Behind the curved front of a robot's head stands a flat mounting plate. The front shell, of 3 mm ABS, must be held to it at four points without visible screws. Design the piece that bridges the gap. 200 robots a year need 800.

Start from a 4.5 mm hole in the plate and the plate's front face. An M4 screw comes from behind and reaches 5 mm past that face. The shell's inside is a cylinder of radius 163 with an upright axis, 78 towards the robot's middle from the hole and 92 behind the face. Other covers leave 10 mm above and below the screw's axis.

Staff push the robot by its head. Count on 31 N at the shell in any direction, and up to 125 N straight back on one point.

On the screw's axis the gap is √(163² - 78²) - 92 = 51 mm. The piece is therefore a solid column, 22 wide and 16 high, with a flat foot on the plate and an end that follows the shell. One side is 45 mm long and the other 57, because the shell curves away.

Printed ABS can be cemented to the shell. The slanted end gives about 400 mm² of bond.

It is printed standing on its foot, so the foot is flat and the slanted end needs no support. Bending then acts across the layers: 31 N x 51 mm over 939 mm³ is 1.7 MPa, low enough for that. The 125 N only presses the layers together.

A 5 mm hole, 10 deep, in the foot takes a brass M4 insert of 6 mm, so the shell can be taken off repeatedly.

The model, in build123d:

```python
"""Head boss, as it sits in the robot: the plate's front face is y = 0, the shell lies toward -y and the robot's middle toward -x. The screw's axis is at x = 0, z = 8; z = 0 is the underside."""

from functools import cache
from build123d import *

UP = (Align.CENTER, Align.CENTER, Align.MIN)
WALL = 3
HEAD_R = 166
BOSS_W, BOSS_H = 22, 16
INSERT_D = 5
INSERT_DEPTH = 10
PROFILE = 20
HEAD_POST_Y = 79
HEAD_BOSS_X = 78
DISPLAY_PLATE_T = 3
DISPLAY_PLATE_Y = -HEAD_POST_Y - PROFILE / 2
SIDE_SEAT = Pos(0, 0, BOSS_H / 2) * Rot(90, 0, 0)


def insert_hole(place):
    return Solid.make_cylinder(INSERT_D / 2, INSERT_DEPTH, Plane(place))


@cache
def make_head_boss():
    with BuildPart() as boss:
        Box(BOSS_W, HEAD_R, BOSS_H, align=(Align.CENTER, Align.MAX, Align.MIN))
        with Locations((-HEAD_BOSS_X, DISPLAY_PLATE_T - DISPLAY_PLATE_Y, 0)):
            Cylinder(HEAD_R - WALL, BOSS_H, align=UP, mode=Mode.INTERSECT)
        add(insert_hole(SIDE_SEAT), mode=Mode.SUBTRACT)
    return boss.part


result = make_head_boss()
```
